The door of an outdoor steel electrical cabinet swings through 129 degrees on two hinges, one above the other. We need the pin that joins the two leaves of each hinge.

- Distances run along the hinge axis from the end where the pin enters. Cabinet knuckles lie at 0 to 10 mm and 37 to 47 mm, the door knuckle at 10.5 to 36.5 mm.
- All bores are 4.3 mm, less a powder coat of about 0.08 mm that is already on.
- Both pins enter from the 55 mm between the hinges, the upper one upwards, the second with the first in place.
- The door's edge passes 3.65 mm from the axis.
- Fitted, it must not work out either way.
- Load: 160 N across the door knuckle, as 10 N at the free edge pushes the door against its stop.
- Rain, -25 to 60 °C.
- 8,000 a year.

The pin has to slip through coated bores, then stay in for good. A head stops one end. The other is pinched flat after fitting, which needs no heat near the paint.

I choose C10C steel, soft enough to head and pinch cold, with zinc plating against rain. The coat narrows the bores to about 4.14 mm, so a 4 mm shank still turns freely. Taking the supports at mid-knuckle, 160 N bends it with 80 x (18.5 - 6.5) = 960 Nmm, or 153 MPa, which this steel carries.

The 6.2 x 1.5 mm head clears the door's edge by 0.55 mm before coating. It takes about 3.3 mm of wire, under one diameter, so one blow forms it.

The 49.5 mm shank leaves 2.5 mm beyond the last knuckle, pinched to 5.1 x 2.8 mm, too wide for the bore. With its head the pin measures 51 mm, and the first pin's head leaves 53.5 mm.

The model, in OpenSCAD:

```openscad
// Hinge pin.

$fn = 96;

PIN_D = 4;
PIN_LENGTH = 49.5;
PIN_HEAD = [6.2, 1.5];
PIN_CHAMFER = 0.7;
PIN_PINCH = [5.1, 2.8];  // the tip is pinched flat once the door hangs
HINGE_LENGTH = 47;
pinched = true;

// Stands on z = 0, with its top edge chamfered.
module chamfered_cylinder(d, h) {
    cylinder(d = d, h = h - PIN_CHAMFER);
    translate([0, 0, h - PIN_CHAMFER])
        cylinder(d1 = d, d2 = d - 2 * PIN_CHAMFER, h = PIN_CHAMFER);
}

module pinched_tip() {
    hull()
        for (side = [-1, 1])
            translate([0, side * (PIN_PINCH[0] - PIN_PINCH[1]) / 2, 0])
                chamfered_cylinder(PIN_PINCH[1], PIN_LENGTH - HINGE_LENGTH);
}

union() {
    mirror([0, 0, 1])
        chamfered_cylinder(PIN_HEAD[0], PIN_HEAD[1]);
    if (pinched) {
        cylinder(d = PIN_D, h = HINGE_LENGTH);
        translate([0, 0, HINGE_LENGTH])
            pinched_tip();
    } else {
        chamfered_cylinder(PIN_D, PIN_LENGTH);
    }
}
```
